This is the foot of a free-standing platform on a pool floor. An aluminium column stands on it, over a thin insulating gasket, and nothing fixes it down.

- Datum: the base's centre, x to the right, y to the rear.
- Two plug flanges, 11.92 mm across and 1.4 mm thick, hang below the column at (±11, −7). They must sink in and locate it.
- Two M4 button screws (head 7.6 x 2.2) come up at (0, −6) and (0, 5), each in an insulating washer with a 9 x 0.8 flange and a 5.5 x 2.5 sleeve. No head may touch the floor.
- Loads: 50 N down at 56 mm in front of the centre; 0.4 N sideways at 350 mm height. In water the rest weighs about 3 N, acting 8 mm in front.
- At most 140 mm across, 8 mm high and 0.7 kg.
- Pigmented tap water, for days.
- 60 a year.

The base has to be heavy, low and proof against water, so it is 316 stainless: a laser-cut blank turned on both sides, then milled.

At 125 x 6 mm it weighs about 0.57 kg, or 4.9 N in water. With the 2 mm foot radius it stands on a circle of 60.5 mm radius, so the 50 N at 56 mm falls inside. A side push at 350 mm tips it at (4.9 × 60.5 + 3 × 52.5) / 350 = 1.3 N, three times what is asked.

Two recesses, 12 mm across and 1.5 deep, take the flanges with 0.1 mm to spare in height, so the column seats on its gasket and not on its plugs. From below, 9.5 mm counterbores 3.3 deep hold washer and head, which ends 0.3 mm above the floor. The 5.6 mm holes clear the insulating sleeves. Fine concentric rings, 0.15 deep, cover the upper face.

CAD program (CadQuery, mm):

```python
"""Base."""

import cadquery as cq

BASE_D, BASE_T = 125, 6
BASE_TOP_R, BASE_FOOT_R = 0.8, 2
RING_FIRST, RING_PITCH, RING_COUNT = 12, 2.4, 21
RING_R, RING_DEPTH = 3, 0.15
BASE_SCREWS = [(0, -6), (0, 5)]
BASE_SCREW_Z = 2.5
WASHER_T = 0.8
WASHER_ROOM_D, SLEEVE_HOLE_D = 9.5, 5.6
ROD_PITCH, ROD_Y = 22, -7
ROD_AXES = [(side * ROD_PITCH / 2, ROD_Y) for side in (-1, 1)]
PLUG_FLANGE_D = 12
RECESS_DEPTH = 1.5  # in the base, deeper than the flange, so that the column seats on its gasket


base = (
    cq.Workplane("XY")
    .circle(BASE_D / 2)
    .extrude(BASE_T)
    .edges(">Z")
    .fillet(BASE_TOP_R)
    .edges("<Z")
    .fillet(BASE_FOOT_R)
)

for i in range(RING_COUNT):  # concentric rings
    ring = (
        cq.Workplane("XZ")
        .moveTo(RING_FIRST + i * RING_PITCH, BASE_T - RING_DEPTH + RING_R)
        .circle(RING_R)
        .revolve(360, (0, 0, 0), (0, 1, 0))
    )
    base = base.cut(ring)

base = (
    base
    # the plugs' flanges lie here and locate the column
    .copyWorkplane(cq.Workplane("XY", origin=(0, 0, BASE_T - RECESS_DEPTH)))
    .pushPoints(ROD_AXES)
    .circle(PLUG_FLANGE_D / 2)
    .cutBlind(RECESS_DEPTH)
    # screw holes, counterbored from below
    .copyWorkplane(cq.Workplane("XY"))
    .pushPoints(BASE_SCREWS)
    .circle(SLEEVE_HOLE_D / 2)
    .cutBlind(BASE_T)
    .copyWorkplane(cq.Workplane("XY"))
    .pushPoints(BASE_SCREWS)
    .circle(WASHER_ROOM_D / 2)
    .cutBlind(BASE_SCREW_Z + WASHER_T)
)

result = base
```
